The nose closes the front of a drone's electronics bay and carries a small radar underneath. Datum: middle of the frame's front plate; y ahead of it, z up.

- Plate: M4 screws at x = ±92, z = -28 and +30. Leads come through its middle openings, within x = ±78.
- Canopy gasket: presses down at z = 44 in a band 9 mm wide, centred on an outline 208 mm wide up to y = 55, narrowing to 120 mm at y = 89.
- Radar bracket: flat under z = -62, M4 screws at x = ±18, y = 43.
- Radar: 65 mm square, top at z = -41.5, from y = 75 to 95; 0.1 kg. Nothing may stand before its face. Its 3 mm lead goes up into the nose.
- A deck tongue, 32 mm wide, enters at z = 42 to 44.

Sun, spray and vibration. 200 a year.

The part is a deep tray, open at the top, with its rear wall against the plate. Its floor carries the radar, so the wall there must be dependable. Vacuum forming would thin it in the deepest corners; moulding holds it at 2.5 mm. At 200 a year the mould is dear for one cover, and that is the price of this choice. ASA stands up to sunlight.

The tool opens downward, so sides and front lean outward toward the top. The rear flange is 2.2 mm thick at its upper edge and thickens downward by 0.6° of draft. A slide forms it with its screw holes and a wide window for the leads.

A recess in the front of the floor rises to z = -34 and makes room for the radar's top. A 9 mm hole in its roof takes the lead's bush. Inside corners round the recess and along the flange have 1.5 mm fillets.

The model, in CadQuery:

```python
"""Nose housing. The origin is the middle of the frame: the front plate's outer face lies at y = -219, and -Y points ahead."""

import math
import cadquery as cq

FRAME_H = 84
FRAME_TOP = FRAME_H / 2
BEAM_END = 215
CROSS_T = 4
FRAME_END = BEAM_END + CROSS_T
LEAD_WAY_D = 9
SHEET = 2
DECK_TOP = FRAME_TOP + SHEET
NOSE_Y, NOSE_HALF, NOSE_FLAT, NOSE_CORNER_Y = -308, 104, 60, -274
CANOPY_ROUND = 6
BROW_H = 1
BROW_HALF = 56
BROW_Z = 8
NOSE_BOTTOM, NOSE_CREASE, NOSE_WALL, RECESS_HALF, RECESS_TOP, RECESS_Y = -62, -8, 2.5, 52, -34, -282
NOSE_SCREWS = [(x, z) for x in (-92, 92) for z in (-28, 30)]
RADAR_SCREW_X = 18
BRACKET_SCREW_Y = -262
CLEAR = {3: 3.4, 4: 4.5, 5: 5.5, 6: 6.6, 8: 9}
UP, DOWN = (0, 0, 1), (0, 0, -1)


def tan(degrees):
    return math.tan(math.radians(degrees))


def trim(body, point, normal):
    """The part of body that lies behind the plane through point."""
    ahead = cq.Workplane(cq.Plane(origin=point, normal=normal)).box(3000, 3000, 3000, centered=(True, True, False))
    return body.cut(ahead)


def faceted(facets, inset=0):
    """The convex body, symmetric about x = 0, that lies behind facets (a point, the outward normal)."""
    body = cq.Workplane("XY").box(900, 900, 900)
    for (x, y, z), (a, b, c) in facets:
        for side in (1, -1) if a else (1,):
            normal = cq.Vector(side * a, b, c).normalized()
            body = trim(body, cq.Vector(side * x, y, z) - normal * inset, normal)
    return body


def softened(facets, radius, inset=0):
    """The same with its creases rounded."""
    shells = faceted(facets, radius).solids().shell(radius - inset).shells().vals()
    outer = max(shells, key=lambda s: s.Area())
    return cq.Workplane(obj=cq.Solid.makeSolid(outer))


NOSE_CORNER = (NOSE_CORNER_Y - NOSE_Y, NOSE_FLAT - NOSE_HALF)  # outward normal of the nose's corner facet, in plan
CHIN = [((0, 0, 100), UP), ((0, -150, 0), (0, 1, 0)), ((0, 0, NOSE_BOTTOM), DOWN),
        ((NOSE_HALF + 4, 0, DECK_TOP), (1, 0, -tan(1))), ((0, NOSE_Y - 4, DECK_TOP), (0, -1, -tan(1))), ((NOSE_FLAT + 1, NOSE_Y - 4, DECK_TOP), (*NOSE_CORNER, -1)),
        ((NOSE_HALF + 3, 0, NOSE_CREASE), (1, 0, -0.12)), ((0, NOSE_Y - 3, NOSE_CREASE), (0, -1, -0.2)), ((NOSE_FLAT + 1, NOSE_Y - 3, NOSE_CREASE), (*NOSE_CORNER, -10))]
BROW = [((0, 0, 100), UP), ((0, NOSE_Y + 10, 0), (0, 1, 0)), ((0, NOSE_Y - 4 - BROW_H, DECK_TOP), (0, -1, -tan(1))), ((0, NOSE_Y - 4, BROW_Z), (0, -1, -1)), ((0, 0, BROW_Z - 8), DOWN),
        ((BROW_HALF, NOSE_Y - 4, DECK_TOP), (1, -1, -0.1)), ((BROW_HALF + 4, 0, 0), (1, 0, 0))]
RECESS = [((0, 0, RECESS_TOP), UP), ((RECESS_HALF, 0, RECESS_TOP), (1, 0, tan(2))), ((0, RECESS_Y, RECESS_TOP), (0, 1, tan(2)))]
NOSE_FLANGE, NOSE_DRAFT, NOSE_FILLET, NOSE_WINDOW, RADAR_WAY_Y = 2.2, 0.6, 1.5, (74, -34), RECESS_Y - 8


def nose_form(inset=0):
    """The nose as a solid, from its outside or, by inset, its inside, which is filleted round the recess and along the flange."""
    chin = softened(CHIN, CANOPY_ROUND, inset)
    recess = softened(RECESS, 2, -inset)
    if inset:
        skins = [chin.shells().val(), recess.shells().val()]

        def on_rim(edge):
            """Whether the edge is where the recess breaks through the chin."""
            middle = cq.Vertex.makeVertex(*edge.positionAt(0.5).toTuple())
            return all(middle.distance(skin) < 1e-3 for skin in skins)

        body = chin.cut(recess).edges().filter(on_rim).fillet(NOSE_FILLET)
        body = trim(body, (0, -FRAME_END - NOSE_FLANGE, DECK_TOP), (0, 1, -tan(NOSE_DRAFT)))
        body = body.faces(">Y").edges().fillet(NOSE_FILLET)
    else:
        body = chin.union(softened(BROW, 1)).cut(recess)
        body = trim(body, (0, -FRAME_END, 0), (0, 1, 0))
    return trim(body, (0, 0, DECK_TOP), UP)


half, sill = NOSE_WINDOW
front_plate = cq.Workplane("XZ", origin=(0, -FRAME_END, 0))
window = (
    front_plate
    .polyline([(half, sill), (half + 4, DECK_TOP), (-half - 4, DECK_TOP), (-half, sill)])
    .close()
    .extrude(5)
    .edges("|Y").edges("<Z")
    .fillet(10)
)
nose_holes = front_plate.pushPoints(NOSE_SCREWS).circle(CLEAR[4] / 2).extrude(5)
bracket_holes = (
    cq.Workplane("XY", origin=(0, 0, NOSE_BOTTOM))
    .pushPoints([(side * RADAR_SCREW_X, BRACKET_SCREW_Y) for side in (1, -1)])
    .circle(CLEAR[4] / 2)
    .extrude(NOSE_WALL)
)
lead_way = cq.Workplane("XY", origin=(0, RADAR_WAY_Y, RECESS_TOP)).circle(LEAD_WAY_D / 2).extrude(NOSE_WALL)

result = (
    nose_form()
    .cut(nose_form(NOSE_WALL))
    .cut(window)
    .cut(nose_holes)
    .cut(bracket_holes)
    .cut(lead_way)
)
```
